Three folding arms tie the legs of a tabletop telescope stand together. This part joins them in the middle, and the user lifts it to fold the stand.

- Arms: three, 120° apart, pivoting 12.2 mm from the centre line. Each ends in a tongue 4.6 mm thick and 7 mm high, rounded about its pivot. The arm widens to 9 mm at 6.6 mm from the pivot.
- Pivots: 2.5 mm rivets with a grip of 10.1 mm, of which a spring washer takes 0.7 mm.
- Motion: each arm must stop when its outer end has risen 5° above level, and swing down to just past vertical.
- Load: 16 N outward pull from each arm.
- Fingers must be able to grip it from above, between the arms.
- Outdoor use, with dew; 100,000 a year.

Loads are light and the shape is busy, so one ABS moulding does it. Three forks, 9.4 mm wide, take the tongues. Their slots open downward, so a single core forms all three and the arms can hang straight down. Each slot is 4.8 mm wide at its mouth, and draft closes it almost onto the tongue at the rivet, which leaves only 0.12 mm of side play. Above the rivet the slot goes on closing, and that sets the width of the mouth. When an arm hangs down, the end of its tongue stands 3.5 mm above the rivet, where the slot is 4.8 − 2 × 7.5 × tan 0.6° = 4.64 mm wide, so the 4.6 mm tongue has 0.04 mm of play. With a 4.7 mm mouth the slot would be only 4.54 mm wide there, and the tongue would bind by 0.06 mm.

A 2 mm roof closes each slot 3.9 mm above the pivot. Its outer edge, 4.5 mm beyond the pivot, meets the top of the tongue at 5°: 3.5 / cos 5° + 4.5 × tan 5° = 3.9 mm. That is the stop, with no extra piece.

The grip is an 11 mm ball on a drafted stem without a neck, so it leaves the mould in a straight pull. It is hollow from below, which keeps its wall near 2.2 mm. The 2.6 mm rivet holes run across the pull, and are drilled in a jig.

The part in FreeCAD (millimetres):

```python
"""Spreader centre."""

import FreeCAD as App
import Part
from FreeCAD import Vector
from math import atan, cos, degrees, radians, sin, tan

DRAFT = 0.6
THIRDS = (0, 120, 240)
HINGE_R = 22
SPLAY = 23
ARM_RIVET = 2.5
BRACKET_DOWN = 161.5
BRACKET_IN = 14.3
ARM_L = 60
ARM_DIP = 5
TONGUE_W, TONGUE_R, CLEVIS_W, CLEVIS_R = 4.6, 3.5, 9.4, 4.5
CENTRE_R = HINGE_R + BRACKET_DOWN * sin(radians(SPLAY)) - BRACKET_IN * cos(radians(SPLAY)) - ARM_L * cos(radians(ARM_DIP))
CENTRE_ROOF = TONGUE_R / cos(radians(ARM_DIP)) + CLEVIS_R * tan(radians(ARM_DIP))  # stops the arms just past level
CLEVIS_GAP = TONGUE_W + 0.2  # at the mouth; its draft just clears the end of the tongue when an arm hangs down

ORIGIN, Y_AXIS, Z_AXIS = Vector(0, 0, 0), Vector(0, 1, 0), Vector(0, 0, 1)


def polar(r, angle):
    return Vector(r * cos(radians(angle)), 0, r * sin(radians(angle)))


def prism(points, direction):
    return Part.Face(Part.makePolygon(points + points[:1])).extrude(direction)


def drafted_block(x1, x2, width, z1, z2, taper):
    """Block centred on the X axis, its four sides leaning inwards from z1 up to z2."""
    d = (z2 - z1) * tan(radians(taper))
    w = width / 2
    along = prism(
        [Vector(x1, -w, z1), Vector(x2, -w, z1), Vector(x2 - d, -w, z2), Vector(x1 + d, -w, z2)],
        Vector(0, width, 0),
    )
    across = prism(
        [Vector(x1, -w, z1), Vector(x1, w, z1), Vector(x1, w - d, z2), Vector(x1, -w + d, z2)],
        Vector(x2 - x1, 0, 0),
    )
    return along.common(across)


tip, ball, roof = CENTRE_R + CLEVIS_R, 5.5, CENTRE_ROOF

# One clevis, drafted both ways from z = 0
upper = drafted_block(-5, tip - 0.1, CLEVIS_W, 0, 7, 1)
drafted = upper.fuse(upper.mirror(ORIGIN, Z_AXIS))
gap = drafted_block(CENTRE_R - 4.6, CENTRE_R + 15.4, CLEVIS_GAP, -4, roof, DRAFT)
rivet_hole = Part.makeCylinder((ARM_RIVET + 0.1) / 2, 2 * CLEVIS_W, Vector(CENTRE_R, -CLEVIS_W, 0), Y_AXIS)
clevis = Part.makeBox(tip, 2 * CLEVIS_W, roof + 6, Vector(0, -CLEVIS_W, -4))
lower_tip = [e for e in clevis.Edges if e.CenterOfMass.x > tip - 0.01 and e.CenterOfMass.z < -3.99]
clevis = clevis.makeFillet(3.5, lower_tip).common(drafted).cut(gap).cut(rivet_hole)

# the ball stands on a drafted stem, without a neck
centre = Vector(0, 0, 8.5)
ball_start, ball_top = centre + polar(ball, 3), centre + Vector(0, 0, ball)
stem = Part.makePolygon([ball_top, Vector(0, 0, roof), Vector(ball + 0.1, 0, roof), ball_start])
arc = Part.Arc(ball_start, centre + polar(ball, 46.5), ball_top).toShape()
body = Part.Face(Part.Wire([stem, arc])).revolve(ORIGIN, Z_AXIS, 360)
body = body.multiFuse([clevis.rotated(ORIGIN, Z_AXIS, turn) for turn in THIRDS])

# Hollow from below, rounded at its top
lean = atan((3.6 - 3.2) / 15.5)
centre = Vector(3.2 - 3 * (1 - sin(lean)) / cos(lean), 0, 11.5 - 3)
round_start, round_top = centre + polar(3, degrees(lean)), centre + Vector(0, 0, 3)
sides = Part.makePolygon([round_top, Vector(0, 0, 11.5), Vector(0, 0, -4), Vector(3.6, 0, -4), round_start])
arc = Part.Arc(round_start, centre + polar(3, (degrees(lean) + 90) / 2), round_top).toShape()
bore = Part.Face(Part.Wire([sides, arc])).revolve(ORIGIN, Z_AXIS, 360)

result = body.cut(bore).removeSplitter()
Part.show(result)
```
